- Outer skin of a laboratory chiller's control panel: seven keys, a display and a dial scale. Fingers may be wet with water or glycol.
- Datum: centre of the 102.5 × 126 mm opening in the front panel, corner radius 6; (x, up) in mm.
- The skin lies on a clear pane, 1.2 behind the panel's front face. Behind the keys the pane has an opening, 71 × 55, centred at (11.5, -30.5).
- Switch plungers, 3.5 across, end 0.5 in front of the pane's face: enter at (0, -28), four arrows 15 from it, two more keys at (27, -14) and (39, -44).
- Display: 70 × 37 visible area at (0, 42.5), read through the pane.
- Thermostat: M10 bush at (-33.5, 0), with a 17 mm guard pressing on the skin. Its scale covers 216° anticlockwise from the right, in steps of 36°.
- Keys must not be pressed by something leaning on the panel.
- 1,500 a year.

The keys must give under a finger yet keep liquid out, so one continuous film covers all seven. I use 0.28 mm PET, which stands repeated flexing and glycol. It is formed hot, then routed to shape.

- **Domes.** They rise 0.7 mm, which leaves 0.2 mm above the plungers at rest. Their tops stay 0.2 mm below the panel's face, so a flat object leaning there presses nothing. Sloped sides, 2 mm wide, form easily.
- **Key sizes.** Enter is 14 mm, the arrows 9 mm, the other two 11.5 mm. Even the arrows have a 5 mm flat top over the 3.5 mm plunger.
- **Outline.** 101.5 × 125 mm leaves 0.5 mm all round in the opening.
- **Display.** The film is cut away there, so the user looks through the pane alone.
- **Dial.** The guard covers the edge of the 10.5 mm hole. Seven ticks, cut 0.08 mm deep, start 0.5 mm outside the guard.

The back is glued to the pane, except over the pane's opening, where the film must move.

The part in CadQuery (millimetres):

```python
"""Keypad, drawn in the chiller's own (x, up): the centre of the panel's opening lies at (-26.5, 461).
The back is on z = 0, and +z points to the user."""

from math import cos, radians, sin
import cadquery as cq

KEYPAD = (-26.5, 461)
KEYPAD_SIZE = (102.5, 126)
KEYPAD_R = 6
FILM = 0.28
FILM_SIZE = [size - 1 for size in KEYPAD_SIZE]
DISPLAY = (KEYPAD[0], 503.5)
DISPLAY_VIEW = (70, 37)
ENTER, ARROW_R, KEY_RISE = (KEYPAD[0], 433), 15, 0.7
KEYS = [(ENTER, 14), ((0.5, 447), 11.5), ((12.5, 417), 11.5)]
KEYS += [((ENTER[0] + ARROW_R * u, ENTER[1] + ARROW_R * v), 9) for u, v in ((0, 1), (1, 0), (0, -1), (-1, 0))]
DIAL, TICKS, TICK_R, TICK_SIZE = (-60, 461), range(0, 217, 36), 10.5, (3, 1)
DIAL_HOLE = 10.5
TICK_DEPTH = 0.08


def polar(r, angle, z=0):
    return cq.Vector(r * cos(radians(angle)), r * sin(radians(angle)), z)


def block(size, z0, z1, r):
    return cq.Workplane("XY", origin=(0, 0, z0)).rect(*size).extrude(z1 - z0).edges("|Z").fillet(r)


def key_domes(z):
    domes = cq.Workplane("XY")
    for place, d in KEYS:
        domes.add(cq.Solid.makeCone(d / 2, d / 2 - 2, KEY_RISE, cq.Vector(*place, z)))
    return domes


window = block(DISPLAY_VIEW, 0, FILM, 1).translate((*DISPLAY, 0))  # the pane shows here
dial_hole = cq.Workplane("XY", origin=(*DIAL, 0)).circle(DIAL_HOLE / 2).extrude(FILM)

part = (
    block(FILM_SIZE, 0, FILM, KEYPAD_R)
    .translate((*KEYPAD, 0))
    .union(key_domes(FILM))
    .cut(key_domes(0))
    .cut(window)
    .cut(dial_hole)
)

tick = block(TICK_SIZE, FILM - TICK_DEPTH, FILM, 0.45)
for a in TICKS:
    part = part.cut(tick.rotate((0, 0, 0), (0, 0, 1), a).translate(cq.Vector(*DIAL, 0) + polar(TICK_R, a)))

result = part
```
